Belt wheels in a positioning drive each need a fixed axle that stands up from one end only. Quantity: 240 a year.

The axle sits in a reamed 6 mm hole, 10 mm deep, in aluminium. Taking the face around that hole as zero: the wheel is 13 mm wide, up to 33 mm across, and its middle must run at 9 mm. It turns on two ball bearings, 5 × 13 × 4 mm, one flush with each of its ends; a spacer keeps their inner rings apart. The inner rings are about 7.5 mm across. The wheel must come off for service without disturbing the axle.

The belt can pull sideways with up to 510 N at 9 mm. A tray hangs 20 mm above the face. The air is dry, and nothing may flake off into the bearings.

Bending decides the material. The bearings fix the shaft at 5 mm, and the wheel's middle is 6.5 mm above the shoulder: 510 × 6.5 / 12.2 = 270 MPa. Annealed free-cutting stainless bar would yield there, so the pin is turned from 42CrMo4 bought quenched and tempered. Blackening and oil protect it without changing the fits.

The lower end is 6.03 mm in diameter and 7.5 mm long, a press fit in the 6 mm hole. A collar, 7.5 mm across and 2.5 mm high, stops it at the face. It also lifts the wheel to its height and supports only the bearing's inner ring.

Above the bearings, a groove 0.8 mm wide and 4 mm in diameter takes a snap-on clip. With the tray off, pull the clip and the wheel lifts off, while the pin stays pressed in. The bearings' bores run from 4.992 to 5.000 mm, so on a shank of 5.00 mm their rings could sit up to 0.008 mm tight, and the wheel might stick. The shank above the collar is therefore 4.985 mm, held between 4.98 and 4.99 mm, which slides through every such bore. The top ends at 18 mm, 2 mm under the tray.

The part in CadQuery (millimetres):

```python
"""Idler pin."""

import cadquery as cq

DATUM = 2
X_BLOCK = (34, 61, 4.3, 28, 26, 26, 4, 5)
BRIDGE_Z = X_BLOCK[3] - DATUM
BRIDGE_PAD = (39, 100, 10)
BELT_Z = 45
IDLER_L = 13
PIN_Z, PIN_SEAT = BRIDGE_Z + BRIDGE_PAD[2], 6
BEARING = (5, 13, 4)
SHANK_D = BEARING[0] - 0.015  # a slip fit, held between 4.98 and 4.99: the bearings' bores run from 4.992 to 5


def turned(*corners):
    """Revolves a half section of (radius, height) corners."""
    return cq.Workplane("XZ").polyline(corners).close().revolve(360, (0, 0, 0), (0, 1, 0))


COLLAR = BELT_Z - IDLER_L / 2 - PIN_Z
CLIP_Z = COLLAR + IDLER_L + 0.05


def make_idler_pin():
    seat, r = PIN_SEAT / 2 + 0.015, SHANK_D / 2
    return turned((0, -7.5), (seat - 0.4, -7.5), (seat, -6.7), (seat, 0), (3.75, 0), (3.75, COLLAR), (r, COLLAR), (r, CLIP_Z), (2, CLIP_Z), (2, CLIP_Z + 0.8), (r, CLIP_Z + 0.8),
                  (r, CLIP_Z + 2), (r - 0.4, CLIP_Z + 2.4), (0, CLIP_Z + 2.4))


result = make_idler_pin()
```
